- Holds a plastic position dome on the end of an actuator's shaft; a fitter must be able to remove it with a common screwdriver.
- Shaft: M6 thread, 19 deep from its end face. A slot 4 wide and 4 deep crosses that end, so the thread is whole only below it.
- Dome: its top plate is 1.2 thick on the shaft's end, with a Ø6.4 hole and a flat top Ø23.8.
- Clamping by hand force only; the dome's plate is ABS and must not crack.
- In plain view on top of the product, in damp rooms at -20 to 80 °C.
- 5,000 a year.

The dome's soft plate wants a wide, gentle clamp. The head is therefore 23.2 mm across, nearly the whole flat top, and domed to 5 mm high. A cross recess takes the screwdriver.

Glass-filled nylon doesn't rust, and its thread is strong enough if it is long. The shank is 18 mm. Less the plate and the slot, 12.8 mm of thread engages, about two diameters. From 0.5 to 5 mm under the head the shank is relieved to 4.8 mm, since the plate has no thread and the slot leaves only about half of each turn.

Head and shank are moulded in one piece, and the thread is then cut on a lathe, which leaves no parting line across it. A ring-shaped recess under the head and a tapered core up the shank thin the section, so the visible dome doesn't sink.

CAD program (CadQuery, mm):

```python
"""Indicator screw. z = 0 is the head's underside, 1.2 above the shaft's end face; the shank points down."""

import math
import cadquery as cq

M6 = (6, 1, 5)
LEAD_IN = 0.5
KNOB_R, KNOB_RIM, KNOB_H = 11.6, 1.2, 5
KNOB_SHANK_L, KNOB_RELIEF_D, KNOB_RELIEF_L = 18, 4.8, 5  # engages two diameters, finger tight


def half_section(*corners):
    """A closed outline to revolve about Z, from corners (r, z)."""
    return cq.Workplane("XZ").polyline(corners).close()


def indicator_screw_moulding():
    r = M6[0] / 2
    rim_r = KNOB_R - 0.05
    rise = KNOB_H - KNOB_RIM
    dome_r = (rim_r**2 + rise**2) / (2 * rise)
    half_angle = math.asin(rim_r / dome_r) / 2
    dome_mid = (dome_r * math.sin(half_angle), KNOB_H - dome_r * (1 - math.cos(half_angle)))

    screw = (
        cq.Workplane("XZ")
        .moveTo(0, KNOB_H)
        .lineTo(0, -KNOB_SHANK_L)
        .lineTo(r - 0.6, -KNOB_SHANK_L)
        .lineTo(r, 0.6 - KNOB_SHANK_L)
        .lineTo(r + 0.17, 0)
        .lineTo(KNOB_R, 0)
        .lineTo(rim_r, KNOB_RIM)
        .threePointArc(dome_mid, (0, KNOB_H))
        .close()
        .revolve(360, (0, 0, 0), (0, 1, 0))
        .edges(cq.selectors.NearestToPointSelector((0, 0, KNOB_RIM)))
        .fillet(1)
    )

    # cored shank
    screw = screw.cut(
        half_section((0, -KNOB_SHANK_L), (1.2, -KNOB_SHANK_L), (0.9, -0.5), (0, -0.5))
        .revolve(360, (0, 0, 0), (0, 1, 0))
    )

    # cored head
    screw = screw.cut(
        half_section((4.5, 0), (8.5, 0), (8.2, 0.7), (4.7, 2))
        .revolve(360, (0, 0, 0), (0, 1, 0))
        .edges(">Z")
        .fillet(0.5)
    )

    # Cross recess
    slot = (
        cq.Workplane("XY", origin=(0, 0, 1.5))
        .rect(3, 1.2)
        .workplane(offset=KNOB_H - 1.5)
        .rect(18, 1.8)
        .loft()
    )
    for turn in (30, 120):
        screw = screw.cut(slot.rotate((0, 0, 0), (0, 0, 1), turn))
    return screw


r, relief = M6[0] / 2, KNOB_RELIEF_D / 2

# Thread and its relief
result = indicator_screw_moulding().cut(
    half_section(
        (relief, -LEAD_IN),
        (relief, -KNOB_RELIEF_L),
        (r, -KNOB_RELIEF_L),
        (r, -KNOB_SHANK_L),
        (2 * r, -KNOB_SHANK_L),
        (2 * r, -LEAD_IN),
    ).revolve(360, (0, 0, 0), (0, 1, 0))
)
```
